Port labels on a patch panel must be readable, protected and easy to change by hand. Design the cover that lies over each label card.

Datum: centre of the label recess, in the plane of the frame's front face. The recess is 92.5 mm long, 10.5 mm high and 1.4 mm deep. The card on its floor is 89.5 x 7.7 x 0.3 mm. At each end, at mid-height, a window 4.4 mm high goes through the floor, starting 2.1 mm inside the recess's end and running 1.7 mm beyond it under a ledge. The ledge's underside is 1.4 mm behind the datum; a steel plate lies 3.0 mm behind it. A notch 8 mm wide lets a fingernail behind the cover's upper edge at its middle.

Indoors, -10 to +60 °C. Our tools have no side slides. We need 160,000 a year.

A clear pane that is its own spring needs no other fastener. I mould it in PC, which is clear and bends without cracking.

The pane is 92.1 x 10.3 mm, 0.2 mm short of the recess at each end. It is 1 mm thick, with a rim 1.1 mm wide that stands on the recess's floor around the card. That leaves 0.1 mm over the card, so the card lies loose but cannot slip out.

At each end a hook 4 mm wide goes down through the window and reaches under the ledge by 0.6 mm, or 0.4 mm if the pane sits fully to one side. Its catch lies 0.15 mm below the ledge, so it snaps in freely. The hook ends 2.7 mm down, 0.3 mm short of the steel.

Pulled at its middle by a fingernail, the pane bows and draws both hooks in. The mould parts at the catch faces, so the hooks need no slide.

The model, in OpenSCAD:

```openscad
// Label cover. A clear pane; pulled at its middle, it bows and lets its two hooks out.

$fn = 96;

PLAY = 0.1;
LABEL_W = 92.1;
LABEL_H = 10.3;
LABEL_PLAY = 0.2;
PANE_T = 1;
PANE_RIM = 1.1;
CARD_T = 0.3;
LABEL_DEPTH = PANE_T + CARD_T + PLAY;
HOOK_W = 4;
HOOK_L = 2.7;
BARB = 0.6;
BARB_LAND = 0.3;
HOOK_CATCH = LABEL_DEPTH + 1.5 * PLAY;

end = LABEL_W / 2;
tip = LABEL_W / 2 + LABEL_PLAY + BARB;
eps = 0.01;

module pane() {
    difference() {
        linear_extrude(LABEL_DEPTH)
            square([LABEL_W, LABEL_H], center = true);
        translate([0, 0, PANE_T])
            linear_extrude(LABEL_DEPTH - PANE_T + eps)
                square([2 * (end - PANE_RIM), LABEL_H - 2 * PANE_RIM], center = true);
    }
}

module hook() {
    rotate([90, 0, 0])
        linear_extrude(HOOK_W, center = true)
            polygon([
                [end - PANE_RIM, PANE_T], [end, PANE_T], [end, HOOK_CATCH], [tip, HOOK_CATCH],
                [tip, HOOK_CATCH + BARB_LAND], [end, HOOK_L], [end - PANE_RIM, HOOK_L],
            ]);
}

union() {
    pane();
    hook();
    mirror([1, 0, 0]) hook();
}
```
